A sprung pressure plate moves up and down in an opening in a lid. Above it runs a cooling duct, below it lies a wet blotting stack, and a seal on the plate must part the two. Heights are from the plate's upper face.

- Plate: 80 x 200 mm, corners of 2.5 mm.
- Heat sink: stands on the plate, 76 x 196 mm. Along both long sides it overhangs by 1 mm, 4.5 mm up, and can clamp the seal.
- Opening: an upright plastic wall round the plate, 82 x 202 mm inside, corners of 3.5 mm. It widens upward by about 0.1 mm a side.
- Travel: in mid-position the wall reaches from 1.5 to 11 mm. The plate drops 1.5 mm from there and rises 6 mm, and contact must last throughout.
- The seal should take little of the plate's 60 to 140 N.
- It meets buffer and alcohol at up to 80 °C.
- Make 6,000 a year, fitted by hand.

Two jobs are combined here: a static joint on the plate and a sliding one on the wall. One ring of moulded EPDM does both, and it withstands warm buffer and alcohol.

The static part is a band 2 mm wide that fits round the heat sink and ends flush with the plate's edge. It is 5 mm high in a 4.5 mm space, so the sink's overhangs squeeze it by 10% along both long sides and hold it there without glue. At its two 80 mm ends the sink has no overhang: nothing presses the band down there, and liquid could creep under it. Both ends are therefore bonded to the plate with a flexible adhesive rated for EPDM, water and alcohol at 80 °C. The adhesive runs round the corners and 5 mm along the long sides, to where the overhangs press, and the ends are held down until it has set.

The sliding part is a lip 0.5 mm thick that leans upward. It leaves the band 1.5 mm up and ends 4 mm up. It reaches 1.8 mm beyond the plate, across a 1 mm gap, and so presses 0.8 mm into the wall. Where the wall has widened by 0.1 mm, 0.7 mm is left.

The lip's height follows from the travel. With the plate at its lowest the wall begins 3 mm up, and at its highest it ends 5 mm up. Pressed in, the lip's tip stands about 4.4 mm up, so its height keeps it level with the wall throughout.

A flat lip, 0.6 mm thick and reaching 1.25 mm beyond the plate, would miss two needs. It is only twice as long as it is thick, so it is stiff: to pass the gap its tip must swing √(1.25² - 1²) = 0.75 mm, which at a modulus of 4 MPa takes about 0.08 N per mm, or some 45 N round 560 mm of wall. That is a third to three quarters of the plate's force. And it presses only 0.25 mm into the wall, or 0.15 mm where the wall has widened. That can vanish, since the moulded opening may be 0.2 mm a side too large and the plate 0.2 mm off centre.

The leaning lip is 2.9 mm long. Its tip swings 0.9 mm, which takes only about 0.0045 N per mm, or 2.5 N in all. With the opening and the plate both out by 0.2 mm, 0.7 - 0.4 = 0.3 mm of press is still left where the wall is widest, as a reserve for the rubber's set.

The model, in CadQuery, which doesn't show the adhesive at the ends:

```python
"""Plate seal. A band round the heat sink, squeezed between the plate and the sink's overhangs, with a lip that leans upward and wipes the opening's wall.

The plate's upper face lies at z = 121.5 and its middle at y = 57.
The band's two short ends are bonded to the plate.
"""

import cadquery as cq

STATION_Y = 57
PLATE_W, PLATE_L, PLATE_R, PLATE_T, PLATE_Z = 80, 200, 2.5, 1.5, 120
SINK_W = 76
SINK_L = 196
RAIL_Z = 132.5
PLATE_GAP = 1
LIP_REACH = PLATE_GAP + 0.8  # presses 0.8 into the wall
LIP_FROM, LIP_TO = 122.5, 125.5  # the lip's outer face, from the band to the tip
LIP_H = 0.97  # measured upright, which makes the leaning lip 0.5 thick
LEDGE_Z = 126


def plate_block(grow, start, end):
    """The plate's outline, grown all round, extruded from start to end."""
    return (
        cq.Workplane("XY", origin=(0, STATION_Y, start))
        .rect(PLATE_W + 2 * grow, PLATE_L + 2 * grow)
        .extrude(end - start)
        .edges("|Z")
        .fillet(PLATE_R + grow)
    )


def flared_block(rise):
    """A block that widens upward along the lip's slope, starting inside the band."""
    outlines = [
        plate_block(grow, z + rise, z + rise + 1).faces("<Z").wires().val()
        for grow, z in (
            (-LIP_REACH / 4, LIP_FROM - (LIP_TO - LIP_FROM) / 4),
            (LIP_REACH, LIP_TO),
        )
    ]
    return cq.Workplane("XY").newObject([cq.Solid.makeLoft(outlines, True)])


low = PLATE_Z + PLATE_T
band = plate_block(0, low, LEDGE_Z + 0.5)
lip = flared_block(0).cut(flared_block(LIP_H))
sink = (
    cq.Workplane("XY", origin=(0, STATION_Y, low))
    .rect(SINK_W, SINK_L)
    .extrude(RAIL_Z - low)
)

result = band.union(lip).cut(sink)
```
